The truck's mast is raised by plunger rams, and this piston guides the plunger's lower end and ends its stroke both ways. Datum: the flat face of the ram's foot.

The honed tube has a 45 mm bore and ends 1,529 mm up; above it the bore opens to 47 mm. The underside of a bronze bush, bored 35.15 mm and 52 mm across, is the top stop at 1,550 mm. The stroke is 1,480 mm. The 35 mm rod has an M12 thread, 25 mm deep, in its lower end. Oil comes up through an 8 mm hole in the foot's centre and must reach the space round the rod.

At the top stop, 120 bar pushes the rod with 11.5 kN. The piston needs no seal. 120 a year.

The stroke leaves 70 mm for the piston's length. I turn it from cast iron, which slides well on honed steel.

The lower 20 mm is a guiding land, 44.7 mm across. Above it a 40 mm neck carries on to the bush. At full stroke the land's top is still 29 mm inside the honed tube, so it never has to find its way back in.

A recess 12 mm deep in the neck centres the rod. An M12 screw comes up from a 20 mm bore below, through a 15 mm floor. The neck's rim meets the bush on about 236 mm², so 11.5 kN presses with 49 MPa.

An 8 mm cross hole, just above the land, joins the lower bore to the space round the neck. The pressure is then equal on both sides, and only the rod's area lifts.

The part in FreeCAD (millimetres):

```python
"""Side ram piston."""

import FreeCAD as App
import Part
from FreeCAD import Vector

CLEAR = {3: 3.4, 4: 4.5, 5: 5.5, 6: 6.6, 8: 9, 10: 11, 12: 13.5, 16: 17.5}
LEFT = Vector(-1, 0, 0)
MAST_LIFT, FREE_DOWN, FREE_UP = 1480, 310, 480
RAMS = {"side": (35, 45, 55, 65, 55, 1.5, MAST_LIFT), "centre": (70, 80, 90, 105, 90, 2, (FREE_DOWN + FREE_UP) / 2)}
PISTON_H = 70
PISTON_LAND, PISTON_PILOT, PISTON_FLOOR, PISTON_PORT = 20, 12, 15, 8


def spin(*profile):
    """Revolves a profile of (radius, z) about the z axis."""
    points = [Vector(radius, 0, z) for radius, z in profile]
    face = Part.Face(Part.makePolygon(points + points[:1]))
    return Part.makeSolid(face.revolve(Vector(0, 0, 0), Vector(0, 0, 1), 360))


def piston_profile(ram):
    """Its land never leaves the honed tube, and the recess in its neck centres it on the rod."""
    rod, bore = RAMS[ram][:2]
    r, neck, seat, hole, floor = bore / 2 - 0.15, (rod + bore) / 4, rod / 2 + 0.02, CLEAR[12] / 2, PISTON_H - PISTON_PILOT
    return ((10, 0), (r - 2, 0), (r, 2), (r, PISTON_LAND - 1), (r - 1, PISTON_LAND), (neck, PISTON_LAND), (neck, PISTON_H), (seat + 0.5, PISTON_H), (seat, PISTON_H - 0.5), (seat, floor),
            (hole, floor), (hole, floor - PISTON_FLOOR), (10, floor - PISTON_FLOOR))


def make_piston(ram):
    r = RAMS[ram][1] / 2
    piston = spin(*piston_profile(ram))
    port = Part.makeCylinder(PISTON_PORT / 2, r, Vector(r, 0, PISTON_LAND + PISTON_PORT / 2 + 1), LEFT)
    return piston.cut(port)  # oil passes freely, so the rod is the plunger


result = make_piston("side")
Part.show(result)
```
